In the flooded nose of a pool robot, a pair of bevel gears turns each upright brush spindle. Design the cover that keeps dirt off the gears and steadies the spindle's top.

Datum: spindle axis at the hull's floor; X toward the drive shaft, Z up.

- Gears: both 26 mm across. One lies at Z 1.2 to 8.4 on the spindle, the other at X 7.7 to 15 on the shaft.
- Drive shaft: 8 mm, along X at Z 16.2, coming in from +X. Its bearing pedestal fills X 16 to 20.3, Y ±9, up to Z 24.7.
- Spindle: 8 mm up to a shoulder at Z 27, then a 5 mm journal up to Z 35.5, with a clip groove at Z 33.1.
- Journal load: 12 N sideways at 66 rpm, wet and without grease.
- Hull: two 8 mm bosses at Y ±26, tops at Z 10, with pilot holes for 3.5 mm thread-forming screws.
- Ceiling: Z 37.
- 40,000 a year.

Cover and bearing can be one piece if the plastic itself runs well in water. Acetal does, and 12 N on a 5 mm journal 5.9 mm long is only 0.4 MPa. That saves a bush.

The housing is a moulded box, 43 × 39 mm at its foot, with 2.4 mm walls. It is set 4.5 mm toward the shaft so that it also encloses the pedestal. The roof's underside is at Z 30.6, 1.4 mm above the shaft's gear. A boss hangs from it to Z 27.1, just over the spindle's shoulder. The bore is 5.2 mm and ends at Z 33, right under the clip.

Two ears, 3 mm thick, rest on the hull's bosses and take screws. The foot stays 0.3 mm off the floor, so the ears alone set the height.

The shaft passes through a slot that is open below, so the housing drops over the finished gears. The slot's sides lean 3°, because the mould's halves shut on each other there.

The part in CadQuery (millimetres):

```python
"""Gear housing. Covers a pair of bevel gears and is the spindle's upper bearing. The hull's floor, Z 0 in the brief, is at Z 29 here"""

import math
import cadquery as cq

WALL, DRAFT = 3.0, 1.0
SHUT_OFF = 3.0  # lean of an edge along which the mould's halves shut on each other
CLEAR = 3.8
NOSE_FLOOR = 26.0
AXLE_Y = 105.0
AXLE_Z = 91.5
MODULE = 1.5
RING_TEETH = 48
BRUSH_TEETH = 14
BRUSH_Y = -101.0
CROSS_Z = AXLE_Z - math.sqrt((MODULE * (RING_TEETH + BRUSH_TEETH) / 2) ** 2 - (BRUSH_Y + AXLE_Y) ** 2)
SPINDLE_SHOULDER = 56.0
JOURNAL_D = 5.0
HOUSING_TOP, HOUSING_EAR, HOUSING_PITCH, HOUSING_WALL = 62.0, 39.0, 52.0, 2.4


def tan(degrees):
    return math.tan(math.radians(degrees))


def rounded(w, l, r, grow=0.0):
    return cq.Sketch().rect(w + 2 * grow, l + 2 * grow).vertices().fillet(r + grow)


def turned(profile, at=(0, 0, 0)):
    """A solid of revolution through (radius, height) corners."""
    return cq.Workplane("XZ", origin=at).polyline(profile).close().revolve(360, (0, 0, 0), (0, 1, 0))


def post(at, d, length, draft=0.6):
    """A boss that is d across at its tip, at, and reaches up from there."""
    return turned([(0, 0), (d / 2, 0), (d / 2 + length * tan(draft), length), (0, length)], at)


def bore(at, d, depth, lead=0.4):
    """A hole with a lead-in."""
    return turned([(0, 0), (d / 2 + lead, 0), (d / 2, lead), (d / 2, depth), (0, depth)], at)


def housing_dome(inset):
    root = NOSE_FLOOR + WALL + 0.3
    return (
        cq.Workplane("XY", origin=(4.5, 0, root))
        .placeSketch(rounded(43, 39, 6, -inset))
        .extrude(HOUSING_TOP - inset - root, taper=DRAFT)
        .faces(">Z")
        .edges()
        .fillet(1.5 * HOUSING_WALL - inset)
    )


def under_ears():
    """The ribs under the ears, drawn upwards and then turned over."""
    ear = cq.Workplane("XY", origin=(0, 0, HOUSING_EAR))
    lean = ear.placeSketch(rounded(11, HOUSING_PITCH + 11, 5)).extrude(
        HOUSING_EAR - (NOSE_FLOOR + WALL + 0.3), taper=-SHUT_OFF
    )
    rib = ear.rect(14, 39.6).extrude(HOUSING_EAR - NOSE_FLOOR, taper=0.6)
    return rib.intersect(lean).mirror("XY", (0, 0, HOUSING_EAR))


def shaft_window():
    top = CROSS_Z + 5
    foot = 5 + top * tan(SHUT_OFF)
    return (
        cq.Workplane("YZ", origin=(20, 0, 0))
        .polyline([(-foot, 0), (foot, 0), (5, top), (-5, top)])
        .close()
        .extrude(10)
    )


ears = (
    cq.Workplane("XY", origin=(0, 0, HOUSING_EAR))
    .placeSketch(rounded(11, HOUSING_PITCH + 11, 5))
    .extrude(WALL, taper=DRAFT)
)
ear_holes = (
    cq.Workplane("XY", origin=(0, 0, HOUSING_EAR))
    .pushPoints([(0, k * HOUSING_PITCH / 2) for k in (-1, 1)])
    .circle(CLEAR / 2)
    .extrude(WALL)
)

housing = (
    housing_dome(0)
    .union(ears)
    .union(under_ears())
    .cut(housing_dome(HOUSING_WALL))
    .union(post((0, 0, SPINDLE_SHOULDER + 0.1), 10, 4.5))
    .cut(shaft_window())
    .cut(bore((0, 0, SPINDLE_SHOULDER + 0.1), JOURNAL_D + 0.2, 8))
    .cut(ear_holes)
)

result = housing
```
